- Job: the stiff core of a hand prosthesis's back plate. It holds two finger pivots and carries their bending moment back toward the wrist strap.
- Datum: x across the hand toward the thumb, y toward the wrist, in mm.
- Two flanged bushes with 8 mm threaded barrels pass through at (7.5, -1.3) and (-9.3, 2.2). Their heads are 10 mm across, their nuts 10 mm across flats and 11.2 mm over their rounded corners.
- Two studs with 3.8 mm heads pass through at (±7, 20).
- The strap halves hold the plate at x = -18.5 and x = 19, both near y = 54.
- A nylon cover lies on its upper face and may share load, as may the wearer's hand.
- Room: x -16 to 15, y -8 to 60, up to 3 mm thick.
- Load: up to 4.5 N m and 49 N at each bush, lifting the fingers.
- Sweat and daily rinsing; 200 a year.

Nylon would creep under clamped bushes, so this layer is a cured laminate, routed from 3 mm sheet. The reinforcement must be carbon cloth. Both bushes sit in one unslit piece, so a load on one finger spreads across 26 mm of width. The bush holes are 8.1 mm, which leaves a thin bond line. A lobe of 5.6 mm radius round each hole gives the head and nut full support.

Behind the studs the outline draws in only to 25 mm, from x = -13 to 12, and keeps that width to its end at y = 58.5, just past the strap fixings. Bending sets this width and the 3 mm sheet. At 47 mm behind the bushes the layer alone carries 2 × 4.5 N m + 98 N × 47 mm = 13.6 N m. A neck 10 mm wide in 2.5 mm sheet would see 13.6 N m / (10 × 2.5²/6) = 1,300 MPa there. No such sheet stands that: carbon cloth breaks at about 600 MPa in bending, so the cover and the hand would have to carry over half, and nothing shows that they can. At 25 mm wide and 3 mm thick the layer alone sees 13.6 N m / (25 × 3²/6) = 360 MPa there, and 380 MPa level with the strap fixings, where the moment is 14.2 N m. The row of stud holes, with 17.8 mm of sheet left, sees (9 N m + 98 N × 19.5 mm) / (17.8 × 3²/6) = 410 MPa. That still needs a load test. Hollow corners are blended at about 2 mm.

The 0.5 mm over a 2.5 mm sheet lies on the underside, and the designers of the neighbours are asked to follow it. The recesses in the cover and in the soft liner below must match this outline and thickness. The bushes, the pivots that turn in them and the studs must be 0.5 mm longer than for 2.5 mm sheet, and the liner 0.5 mm thicker, so that the stud heads stay off the skin.

CAD program (CadQuery, mm):

```python
"""Carbon layer. Cured carbon plate: it holds both swivel bushes, and takes their moment back to the strap. The nylon plate is its cover. Its upper face is at z = 53.4, and z points out of the back of the hand."""

import cadquery as cq

EYE_BLEND = 2.1
CORNER_R = 0.8
BOND = 0.1  # added to the bush's diameter for the bond, so 0.05 a side
SWIVEL_BUSH_D = 8
LOBE_R = 5.6
INDEX_AT, MIDDLE_AT = (7.5, -1.3, -2.3), (-9.3, 2.2, -13.8)  # x, y, swivel
PLATE_STOP = [(-15.6, 9, 4), (-18.6, -0.2, 1)]  # two corners of the nylon cover's outline, beside the middle finger's bush
PLATE_FRONT = -6.4
PLATE = [(-21.6, 68.6, 4), (-23.4, 39.6, 1.5), (-15, 38.6, 1), *PLATE_STOP, (-3, -3.4, 3), (2.5, PLATE_FRONT, 3), (13.5, PLATE_FRONT, 3), (17.8, -4.6, 3), (15, 35.4, 5), (24, 36.4, 1.5), (22, 68.6, 3)]
CARBON, CARBON_RIM, LAND_Z = 3, 1.4, 53.4  # thickness, inset from the nylon cover's edge, height of the upper face; it is let into the cover from below
CARBON_PLAN = [(-13, 58.5), (-13, -12), (13.2, -12), (13.2, 20, 6), (12, 42), (12, 58.5)]  # 25 mm wide at the rear, for the bending moment; its sides end 5.5 and 7 mm short of the strap fixings, and the nylon cover bridges the rest
LINER_STUDS = [(-7, 20), (7, 20), (0, 63)]
STUD_HEAD_D = 3.8


def outline(corners):
    """The wire through a list of corners."""
    points = [cq.Vector(*c[:2]) for c in corners]
    face = cq.Face.makeFromWires(cq.Wire.makePolygon(points, close=True))
    for x, y, radius in [c for c in corners if len(c) > 2]:
        corner = min(face.Vertices(), key=lambda v: (v.Center() - cq.Vector(x, y)).Length)
        face = face.fillet2D(radius, [corner])
    return face.outerWire()


def blended(wire, radius=EYE_BLEND):
    """The wire with its hollow corners blended and its sharp ones rounded."""
    for amount in (radius, -radius - CORNER_R, CORNER_R):
        wire = wire.offset2D(amount)[0]
    return wire


def plate(wire):
    """A flat plate of the carbon's thickness inside a wire."""
    return cq.Workplane("XY").add(wire).toPending().extrude(CARBON)


SWIVELS = [INDEX_AT[:2], MIDDLE_AT[:2]]


def carbon_outline():
    """It stays inside the plate's rim, but for a lobe round each swivel bush."""
    lobes = cq.Workplane("XY").pushPoints(SWIVELS).circle(LOBE_R).extrude(CARBON)
    plan = (
        plate(outline(PLATE).offset2D(-CARBON_RIM)[0])
        .intersect(plate(outline(CARBON_PLAN)))
        .union(lobes)
    )
    return blended(plan.faces(">Z").translate((0, 0, -CARBON)).val().outerWire())


sheet = (
    plate(carbon_outline())
    .pushPoints(SWIVELS)
    .circle((SWIVEL_BUSH_D + BOND) / 2)
    .cutBlind(CARBON)
    .pushPoints(LINER_STUDS)
    .circle(STUD_HEAD_D / 2 + 0.2)
    .cutBlind(CARBON)
)

result = sheet.translate((0, 0, LAND_Z - CARBON))
```
